A micro servo, 500,000 a year, needs its underside closed and its lead held against a tug. Heights are from the servo's base and x from the output axis toward the lead end: the case above, 22.8 × 12.5 mm from x −16.8 to 6.0, meets it at 8.0 and sends down four fingers, 1.3 × 1.0, at x −7.9 and −3.1, y ±4.7, and at the lead end a 1 mm thick tongue, 5.3 mm wide at its tip at 3.0; inside lie a board from 2.2 to 3.0 (x −15.5 to 2.4, 9.9 wide, its corners cut off by 3.5 × 3.5 at the motor end and by 1.6 in x × 0.4 at the lead end), a motor, 10 mm round and flattened to 8 along x, at x −11.6, whose back is at 3.2 and a press-fitted potentiometer, 9.4 mm round at x 0, whose back is at 11.2, neither of which may creep out when warm. A flat lead, 3.6 × 1.2, runs under the board and out below the tongue, and four 1 × 17 screws with 1.8 mm heads rise at x −15.6 and 4.65, y ±4.9, to threads that begin above 15.7 and 18.3. The whole must pass a 23.2 × 12.6 panel opening.

The lead has to be laid in from above, so its slot is open at the top. With 3° of draft a side, a blade on the mould's core forms the slot and the tongue's rebate, and this ABS cup needs no slide.

The floor is 1 mm thick, which leaves exactly the lead's 1.2 mm under the board. A ridge 0.3 mm high at x −2.4 pinches the lead to 0.9 mm there and holds it by friction.

Two pads at the motor end rise to 3.0, and two posts at the lead end to 11.0. Each stops 0.2 mm short of its neighbour, so they keep motor and potentiometer seated without carrying the clamp load. The posts also back the tongue.

The fingers centre the cover against its side walls with 0.05 mm of play. The screws seat at 1.2 at the motor end. At the lead end the base ramps up at 32°, so they seat at 3.8, with their heads in counterbores. The long edges are bevelled.

The model, in build123d:

```python
"""Bottom cover."""

from math import radians, tan
from build123d import *

LEAD_END, MOTOR_END, WIDTH = 6.0, -16.8, 12.5
LENGTH, CASE_MID = LEAD_END - MOTOR_END, (LEAD_END + MOTOR_END) / 2
WALL = 1.0
DRAFT, CORNER_R, SEAM_BREAK = 0.5, 0.3, 0.12
LOWER_SEAM = 8.0
JOINT_PLAY = 0.05
LEAD_IN = 0.3
RAMP_X, RAMP_ANGLE = 1.1, 32
BEVEL_H, BEVEL_W = 2.0, 0.8
RAMP = Plane(Pos(RAMP_X, 0, 0) * Rot(0, -RAMP_ANGLE, 0))
RECESS_Y, RECESS_R = 3.8, 1.0
MOTOR_RECESS_X, MOTOR_RECESS_Z = -14.3, 1.2
LEAD_RECESS_X, LEAD_RECESS_Z = 3.6, 3.4
SLOT_W = 3.8
SLOT_Z = 1.0
SLOT_LIP_X = 2.2
SLOT_DRAFT = 3
TONGUE_LAP = 0.7
GRIP_X, GRIP_SQUEEZE = -2.4, 0.25  # the ridge that pinches the lead against the board, by this share of its thickness
BACKSTOP_X, BACKSTOP_Y, BACKSTOP_W = 2.7, 3.0, 1.4  # two posts that back the tongue and keep the potentiometer in its seat
MOTOR_END_INSET, SCREW_INSET = 1.2, 1.35
CASE_HEAD_D = 1.8
LEAD_SEAT_Z = 3.8
CLEAR_D = 1.1
SCREW_ENDS = [(MOTOR_END + MOTOR_END_INSET, MOTOR_RECESS_Z), (LEAD_END - SCREW_INSET, LEAD_SEAT_Z)]
SCREWS = [(x, side * (WIDTH / 2 - SCREW_INSET), seat) for x, seat in SCREW_ENDS for side in (1, -1)]
SEAT_Z = 14.6
END_ROOM = 0.2
MOTOR_L = 11.4
POT_H = 3.4
BOARD_T = 0.8
BOARD_GAP = 0.2
BOARD_TOP = SEAT_Z - MOTOR_L - BOARD_GAP
BOARD_Z = BOARD_TOP - BOARD_T
CORE_D = 1.2
UP = (Align.CENTER, Align.CENTER, Align.MIN)


def level(z):
    return Plane.XY.offset(z)


def case_outline(z, inset=0.0):
    with BuildSketch(level(z)) as outline:
        with Locations((CASE_MID, 0)):
            RectangleRounded(LENGTH - 2 * inset, WIDTH - 2 * inset, CORNER_R)
    return outline.sketch


def corner_pad(z, x, y, radius):
    """A square with rounded corners that reaches from (x, y) out past the nearest corner of the case."""
    size = 6
    with BuildSketch(level(z)) as pad:
        with Locations((x + size / 2 * (1 if x > CASE_MID else -1), y + size / 2 * (1 if y > 0 else -1))):
            RectangleRounded(size, size, radius)
    return pad.sketch


def slot_outline(x, bottom, top, inset=0.0):
    """The tapered lead slot across the case, at x."""
    half = lambda z: SLOT_W / 2 - inset + (z - SLOT_Z) * tan(radians(SLOT_DRAFT))
    with BuildSketch(Plane.YZ.offset(x)) as outline:
        Polygon((-half(bottom), bottom), (half(bottom), bottom), (half(top), top), (-half(top), top), align=None)
    return outline.sketch


def cup(inset, top):
    """The bottom cover's body, or with inset the room in it: a drafted box with a ramp, bevelled along base and ramp."""
    slope = BEVEL_W / BEVEL_H
    edge = WIDTH / 2 - BEVEL_W - inset * (1 + slope**2) ** 0.5
    with BuildPart() as bevels:
        for face in (Plane.XY, RAMP):
            with BuildSketch(Plane(origin=face.origin, x_dir=(0, 1, 0), z_dir=face.x_dir)):
                Polygon((edge - slope, -1), (WIDTH, -1), (WIDTH, 2 * BEVEL_H), (edge + 2 * BEVEL_W, 2 * BEVEL_H), align=None)
                mirror(about=Plane.YZ)
            extrude(amount=LENGTH, both=True)
        if not inset:
            with Locations(((MOTOR_RECESS_X + LEAD_RECESS_X) / 2, 0, 0)):
                Box(LEAD_RECESS_X - MOTOR_RECESS_X, 2 * WIDTH, 2 * LOWER_SEAM, mode=Mode.INTERSECT)
    with BuildPart() as body:
        extrude(case_outline(top, inset), amount=inset - top, taper=DRAFT)
        with Locations(RAMP.offset(inset)):
            Box(LENGTH, 2 * WIDTH, LENGTH, align=(Align.CENTER, Align.CENTER, Align.MAX), mode=Mode.SUBTRACT)
        add(bevels.part, mode=Mode.SUBTRACT)
    return body.part


def screw_way(z, x, y, depth):
    """The open groove for a case screw in an inside corner: widest at z, and depth long (negative: downward)."""
    r = CLEAR_D / 2 + abs(depth) * tan(radians(DRAFT))
    with BuildPart() as way:
        with BuildSketch(level(z)):
            with Locations((x, y)):
                Circle(r)
        extrude(amount=depth, taper=DRAFT)
    return way.part


def rebate():
    """The room for the middle case's tongue in the bottom cover's end wall"""
    back = LEAD_END - WALL - JOINT_PLAY
    with BuildPart() as room:
        extrude(slot_outline(back, 0, LOWER_SEAM, -TONGUE_LAP), amount=2 * WALL)
        with BuildSketch(Plane.XZ):
            Polygon((back, 0), (back + LOWER_SEAM * tan(radians(DRAFT)), 0), (back, LOWER_SEAM), align=None)
        extrude(amount=WIDTH, both=True, mode=Mode.SUBTRACT)
    return room.part


recesses = [(MOTOR_RECESS_X, MOTOR_RECESS_Z, 1), (LEAD_RECESS_X, LEAD_RECESS_Z, -1)]
with BuildPart() as room:
    add(cup(WALL, LOWER_SEAM))
    for x, y, seat in SCREWS:
        add(screw_way(LOWER_SEAM, x, y, seat + WALL - LOWER_SEAM))
    for side in (1, -1):
        for (x, _, inward), top in zip(recesses, (BOARD_TOP, LEAD_SEAT_Z + WALL)):  # the pads at the motor end keep the motor in its seat
            extrude(corner_pad(top, x + inward * WALL, side * (RECESS_Y - WALL), RECESS_R + WALL), amount=-top, taper=-DRAFT, mode=Mode.SUBTRACT)
    with BuildSketch(level(LOWER_SEAM)):  # the lead slot parts this block into a rib under each backstop
        with Locations((BACKSTOP_X, 0)):
            Rectangle(LEAD_END, 2 * BACKSTOP_Y + BACKSTOP_W, align=(Align.MIN, Align.CENTER))
    extrude(amount=-LOWER_SEAM, taper=-DRAFT, mode=Mode.SUBTRACT)
    with BuildSketch(Plane.XZ):  # the lead's grip
        with Locations((GRIP_X, WALL)):
            Trapezoid(1.2, BOARD_Z - (1 - GRIP_SQUEEZE) * CORE_D - WALL, 50, align=(Align.CENTER, Align.MIN))
    extrude(amount=SLOT_W / 2 + 0.5, both=True, mode=Mode.SUBTRACT)
with BuildPart() as cover:
    add(cup(0, LOWER_SEAM))
    chamfer(cover.faces().sort_by(Axis.Z)[-1].edges(), SEAM_BREAK)
    add(room.part, mode=Mode.SUBTRACT)
    with BuildPart() as backstops:  # they also set the cover to the middle case's end wall
        with BuildSketch(level(LOWER_SEAM)):
            with Locations([(BACKSTOP_X, side * BACKSTOP_Y) for side in (1, -1)]):
                Rectangle(LEAD_END - WALL - JOINT_PLAY - BACKSTOP_X, BACKSTOP_W, align=(Align.MIN, Align.CENTER))
        extrude(amount=SEAT_Z - POT_H - END_ROOM - LOWER_SEAM, taper=DRAFT)
        chamfer(backstops.edges().group_by(Axis.Z)[-1].group_by(Axis.X)[-1], LEAD_IN)
    for x, z, _ in recesses:
        for side in (1, -1):
            extrude(corner_pad(z, x, side * RECESS_Y, RECESS_R), amount=-z, taper=-DRAFT, mode=Mode.SUBTRACT)
    extrude(slot_outline(0, SLOT_Z, LOWER_SEAM), amount=2 * LEAD_END, mode=Mode.SUBTRACT)
    extrude(slot_outline(SLOT_LIP_X, 0, LOWER_SEAM), amount=LEAD_END, mode=Mode.SUBTRACT)
    add(rebate(), mode=Mode.SUBTRACT)
    with Locations([(x, y, 0) for x, y, _ in SCREWS]):
        Cylinder(CLEAR_D / 2, LEAD_SEAT_Z + WALL, align=UP, mode=Mode.SUBTRACT)
    with Locations([(x, y, 0) for x, y, seat in SCREWS if seat == LEAD_SEAT_Z]):
        Cylinder(CASE_HEAD_D / 2 + JOINT_PLAY, LEAD_SEAT_Z, align=UP, mode=Mode.SUBTRACT)

result = cover.part
```
